- Forms the rim of a control box's opening, against which the lid seals to IP65.
- Heights are from the top edge of the box's walls; plan sizes are centred on the box.
- The box measures 269 x 209 mm inside.
- The lid's inner face lies at +15.5 when shut, and its skirt is 271 x 211 mm inside and ends at +0.5. A foam seal on it, 5 mm thick and 8 mm wide, should be squeezed by 40 %.
- A lock on the lid turns a cam whose top face lies at +10.5. The cam reaches 131 mm from the centre towards one short side, and must hook under the rim.
- An equipment plate of 248 x 188 mm has to pass through the opening.
- Rain and hose water from outside; no load beyond the seal and lock.
- 120 a year.

The seal needs a flat, continuous face, and the box's bare edge is too narrow for it. A shallow tray, turned upside down and welded into the box, gives that face. It is 2 mm DC01 sheet, laser-cut, folded with 2 mm inside radii and seam-welded at its corners.

The face lies at +12.5. That leaves 3 mm under the lid for the 5 mm foam, which is the 40 % wanted. Its underside is then at +10.5, where the cam bears.

The opening is 250 x 190 mm with 5 mm corners, so the equipment plate passes with 1 mm all round. A rim 9.3 mm wide remains, of which 5.3 mm is flat before the bend. The foam bears there, and the cam reaches 6 mm under the rim.

The outside is 268.6 x 208.6 mm, 0.4 mm smaller each way than the box's inside. Both are folded, and at the full 269 x 209 mm they would have no play to go together. The weld closes the gap of 0.2 mm each side, and the lid's skirt has 1.2 mm each side. The walls are 24 mm deep, so 11.5 mm lie inside the box for a watertight weld. The skirt ends only 0.5 mm above the box's edge, so a weld along that edge may have a leg of 1 mm at most; a 2 mm fillet would hold the lid up.

CAD program (FreeCAD, mm):

```python
"""Box neck, drawn upside down: z = 0 is the seal face, which lies at +12.5 in the box, and +z points down into the box."""

import FreeCAD as App
import Part
from FreeCAD import Vector

SHEET, SHEET_R, CORNER_GAP = 2, 2, 0.2
BOX_W = 273
BOX_L = 213
NECK_PLAY = 0.4                          # in the box, each way: both are folded
NECK_H = 24
OPENING_W = 250
OPENING_L = 190
OPENING_R = 5


def bent_strip(w, l, h, t, r):
    """A strip of thickness t, bent up at -x and +x with the inner radius r; l is its length along y."""
    outer = Part.makeBox(w, l, h, Vector(-w / 2, -l / 2, 0))
    inner = Part.makeBox(w - 2 * t, l, h - t, Vector(-w / 2 + t, -l / 2, t))
    rounded = []
    for box, radius in ((outer, r + t), (inner, r)):
        bottom = box.BoundBox.ZMin
        edges = [e for e in box.Edges
                 if abs(e.CenterOfMass.z - bottom) < 0.01 and abs(e.CenterOfMass.x) > 0.01]
        rounded.append(box.makeFillet(radius, edges))
    return rounded[0].cut(rounded[1])


def tray(w, l, h):
    """Folded from one blank, open toward +z; the four corner seams are welded."""
    bend, slit = SHEET + SHEET_R, SHEET + CORNER_GAP
    parts = []
    for across, along, angle in ((w, l, 0), (l, w, 90)):
        pieces = [bent_strip(across, along - 2 * bend, h, SHEET, SHEET_R)]
        for x in (-across / 2, across / 2 - SHEET):
            pieces.append(Part.makeBox(SHEET, along - 2 * slit, h - bend - SHEET,
                                       Vector(x, -along / 2 + slit, bend + SHEET)))
        parts += [p.rotated(Vector(0, 0, 0), Vector(0, 0, 1), angle) for p in pieces]
    return parts[0].multiFuse(parts[1:]).removeSplitter()


NECK_W, NECK_LEN = BOX_W - 2 * SHEET - NECK_PLAY, BOX_L - 2 * SHEET - NECK_PLAY

opening = Part.makeBox(OPENING_W, OPENING_L, SHEET, Vector(-OPENING_W / 2, -OPENING_L / 2, 0))
corners = [e for e in opening.Edges if abs(e.CenterOfMass.z - SHEET / 2) < 0.01]
opening = opening.makeFillet(OPENING_R, corners)

neck = tray(NECK_W, NECK_LEN, NECK_H).cut(opening).removeSplitter()

result = neck
Part.show(result)
```
